Three M6 countersunk screws hold a prosthetic foot's aluminium spring to the ankle, and this part spreads their heads' pressure on the spring's underside. From the ankle's centre line, the screws stand 1 mm ahead in the middle and 17 mm behind, 13 mm to either side; the spring's flat runs from 22 mm ahead to 30 mm behind and is 57 mm wide. A toe load of 1,470 N, 115 mm ahead, adds about 1.5 kN to each rear screw. The place gets wet with salt water and can't be seen, and 1,000 feet a year each need one.

Screw heads sunk into the spring itself would cut notches where it is clamped and bent. With this plate under it, the spring needs only plain holes.

Titanium grade 2 stands salt water without a coating and weighs little more than half as much as steel. But where salt water wets both, it makes the aluminium spring corrode, and the spring's paint alone can't be trusted to part them, since clamping can break it. The plate and the screws' heads are therefore bedded in polysulphide sealant, which keeps water out of the joint and out of the lower ends of the spring's holes. The screws are tightened while it is wet, so that it thins to a film and doesn't slacken them later, and what squeezes out is smoothed into a fillet round the plate's edge. Whenever the screws have been undone, the bed is made afresh. Water could still reach the holes from above, so the ankle's designer is asked to have the ankle's seat on top of the spring bedded in the same way. The plate is flat, so a laser cuts the outline from 6.35 mm sheet, and the holes are then drilled and countersunk. Each countersink is 13.44 mm wide and 3.4 mm deep, which leaves 2.9 mm of full metal under the head.

The outline is a triangle that follows the three screws, with 8.5 mm corner radii nearly centred on them. About 1.8 mm of metal remains outside the rear countersinks. After rounding it measures about 35.5 × 44 mm and stays within the spring's flat on all sides.

CAD program (CadQuery, mm):

```python
"""Backing plate."""

import cadquery as cq

ANKLE_SPOTS = [(-1, 0), (17, -13), (17, 13)]
BACKING_PLAN, BACKING_R, BACKING_T = [(-16, 0), (25.5, -30), (25.5, 30)], 8.5, 6.35

# Fitted in wet sealant, as are the screws' heads: salt water between titanium and aluminium would corrode the spring
result = (
    cq.Workplane("XY")
    .polyline(BACKING_PLAN)
    .close()
    .extrude(BACKING_T)
    .edges("|Z")
    .fillet(BACKING_R)
    .faces("<Z")
    .workplane(origin=(0, 0, 0))
    .pushPoints(ANKLE_SPOTS)
    .cskHole(6.6, 13.44, 90)
)
```
